Each dial gauge uses two of these gear wheels, so 40,000 are needed a year. Both mesh with one steel pinion of 10 teeth: module 0.19, 20 degrees, shifted outward by 0.5 module, 1.3 mm long, at a centre distance of 10.545 mm. The ratio is ten to one. The two wheels run in the same plane with their axes 19.89 mm apart, and must not touch. Each is pressed on a hardened shaft with a 3.03 mm seat, 0.8 mm long, and carries at most 0.3 N mm in use. A spring takes up any play between the teeth. Sudden plunger movements spin the train hard, so low inertia matters.

The ratio asks for 100 teeth, and with tips of 1.1 module the wheel is 19.42 mm across. Its twin then passes with 0.48 mm to spare.

I blank it from 0.8 mm brass C260, as thick as the seat is long, ream the 3 mm bore and pot-broach the teeth true to it. The bore is 0.03 mm smaller than the seat, and brass gives way to the hard shaft. The teeth are thinned by 0.03 mm so that they never bind; the spring takes up that play.

Five 4.5 mm windows, 5.2 mm from the centre, remove about 18% of the inertia. The narrowest web left is 1.45 mm, between window and bore. That is well over the strip's thickness, so the punch doesn't distort it.

The model, in CadQuery:

```python
"""Wheel."""

from math import acos, cos, degrees, pi, radians, sin, tan
import cadquery as cq

MODULE = 0.19
WHEEL_TEETH = 100
WHEEL_ADDENDUM = 1.1
DEDENDUM = 1.35
PRESSURE, BACKLASH = 20, 0.03  # the backlash comes off the wheel's teeth, and the spring takes it up
WHEEL_T = 0.8
WHEEL_BORE = 3
WINDOWS, WINDOW_D, WINDOW_R = 5, 4.5, 5.2


def polar(radius, angle):
    return radius * cos(radians(angle)), radius * sin(radians(angle))


def gear(module, teeth, addendum=1, backlash=0):
    """Involute teeth, the first one on +x."""
    pitch, slope = module * teeth / 2, radians(PRESSURE)
    base, root, tip = pitch * cos(slope), pitch - DEDENDUM * module, pitch + addendum * module
    thick = module * pi / 2 - backlash

    def half(r):
        a = acos(base / r)
        return degrees(thick / 2 / pitch + tan(slope) - slope - tan(a) + a)

    flank = [root + (tip - root) * (k / 4)**1.5 for k in range(5)]
    outline = cq.Workplane("XY").moveTo(*polar(root, -half(root)))
    for k in range(teeth):
        middle = 360 * k / teeth
        rise = [polar(r, middle - half(r)) for r in flank]
        fall = [polar(r, middle + half(r)) for r in reversed(flank)]
        if k > 0:
            outline = outline.lineTo(*rise[0])
        outline = (
            outline
            .threePointArc(rise[1], rise[2])
            .threePointArc(rise[3], rise[4])
            .threePointArc(polar(tip, middle), fall[0])
            .threePointArc(fall[1], fall[2])
            .threePointArc(fall[3], fall[4])
        )
    return outline.close()


def wheel_teeth():
    return gear(MODULE, WHEEL_TEETH, addendum=WHEEL_ADDENDUM, backlash=BACKLASH)


result = (
    wheel_teeth()
    .extrude(WHEEL_T)
    .faces(">Z").workplane(origin=(0, 0, 0))
    .hole(WHEEL_BORE)
    .polarArray(WINDOW_R, 0, 360, WINDOWS)
    .hole(WINDOW_D)
)
```
